- Job: shut the rear end of a crawler's battery case, and guide the sprung bolt that latches the battery to the hull.
- Datum: the case's end face, rearward positive; heights from the deck slot's floor.
- Case: brass, 50 mm wide, from 2.6 to 44.5 mm high, upper corners 14 mm. Tapped M2 holes at ±22.9 across, 7.5 and 30.5 high. An O-ring lies in its face, round a 38 mm square opening that starts 3.5 mm up. Below, the case has a dovetail foot in the deck slot, and the O-ring's groove dips into it, down to 1.3 mm.
- Deck slot: 34 mm wide at the top, 2.5 mm deep. The cap passes along it.
- Latch bolt: stainless, 3.95 mm, upright, at 3.5 on the centre line. At rest its top is 16.5 mm high, with a spring 12 mm long above it. It lifts 2.8 mm and must stop there.
- Knob: a 5 mm neck joins the bolt 12.5 mm up; its head runs at 7.1.
- Latch load 30 N; water at 1 bar.
- 60 a year.

The knob's head leaves room for 7 mm of thickness, and I use it all, because the bolt runs inside the cap. Brass bar, milled, matches the case and slides well against a stainless bolt.

The bolt's bore is reamed to 4 mm from below. It is blind, and ends just above the spring. The bore is open to sewage, but 1.5 mm of brass parts it from the sealed side.

From the rear a short upright slot, 5.2 mm wide, meets the bore. The knob's neck runs in it, and the slot's two ends stop the bolt after 2.8 mm, so no extra stop is needed.

The outline follows the case, with a 1 mm chamfer at the rear. Below it a tongue, 33 mm wide, fills the deck's slot with room to spare, and shuts the O-ring's groove where that dips into the case's foot. The four screw heads sit in notches that open to the sides, with 3.2 mm of metal under each head.

The model, in CadQuery:

```python
"""Battery rear cap. X points rearward, with the case's end face at x = 89; Z points up, with the deck slot's floor at z = 23.5."""

import cadquery as cq

CLEAR = {1.6: 1.8, 2: 2.4, 2.5: 2.9, 3: 3.4, 4: 4.5, 6: 6.6}
HEAD_BORE = {2: 4.2, 2.5: 5.0, 3: 6.0, 4: 7.5}
REAM_ROOM = 0.6
DECK_FLOOR = 23.5
LATCH_X = 92.5
BATTERY_X, CASE_X, BATTERY_W, BATTERY_Z, BATTERY_R = (-60, 96), (-57, 89), 50, (26.1, 68), 14
CAP_SCREWS = [(s * 22.9, z) for s in (-1, 1) for z in (31, 54)]
CAP_SCREW_SEATS = (-58, 92.2)
CAP_CHAMFER = 1
DOVETAIL_NOSE = 16.5
KNOB_Z = 36
LATCH_D = 4
LATCH_STROKE = 2.8
LATCH_TOP = 40
LATCH_TIP = 1.2
KNOB_NECK_D = 5
KNOB_PLAY = 0.1
COIL_FITTED = 12


def across(x):
    """The workplane square to X at x, with its own x along Y and its own y along Z."""
    return cq.Workplane("YZ", origin=(x, 0, 0))


def reamed(point, d, depth):
    """Blind reamed hole going up from point, with the drill a little deeper."""
    plane = cq.Workplane("XY", origin=point)
    ream = plane.circle(d / 2).extrude(depth)
    drill = plane.circle((d - 0.2) / 2).extrude(depth + REAM_ROOM)
    return ream.union(drill)


def cap_tongue():
    bottom = DECK_FLOOR + 0.1
    return cq.Workplane("XY", origin=(CASE_X[1], 0, bottom)).box(
        thick, 2 * DOVETAIL_NOSE, BATTERY_Z[0] - bottom, centered=(False, True, False)
    )


def cap_screw_notches(seat):
    notches = across(seat).pushPoints(CAP_SCREWS).circle(CLEAR[2] / 2).extrude(-6)
    for y, z in CAP_SCREWS:
        head = across(seat).center(1.15 * y, z).slot2D(0.3 * abs(y) + HEAD_BORE[2], HEAD_BORE[2]).extrude(6)
        notches = notches.union(head)
    return notches


thick = BATTERY_X[1] - CASE_X[1]
part = (
    cq.Workplane("XY", origin=(CASE_X[1], 0, BATTERY_Z[0]))
    .box(thick, BATTERY_W, BATTERY_Z[1] - BATTERY_Z[0], centered=(False, True, False))
    .edges("|X and >Z")
    .fillet(BATTERY_R)
    .faces(">X")
    .edges("not <Z")
    .chamfer(CAP_CHAMFER)
    .union(cap_tongue())
    .cut(cap_screw_notches(CAP_SCREW_SEATS[1]))
)

# The latch bolt's bore, and the slot whose ends stop its knob
part = part.cut(reamed((LATCH_X, 0, DECK_FLOOR), LATCH_D, LATCH_TOP + COIL_FITTED - DECK_FLOOR))
knob_slot_w = KNOB_NECK_D + 2 * KNOB_PLAY
knob_slot = (
    across(BATTERY_X[1])
    .center(0, KNOB_Z + LATCH_STROKE / 2)
    .slot2D(LATCH_STROKE - 2 * KNOB_PLAY + knob_slot_w, knob_slot_w, 90)
    .extrude(LATCH_X + LATCH_TIP - BATTERY_X[1])
)

result = part.cut(knob_slot)
```
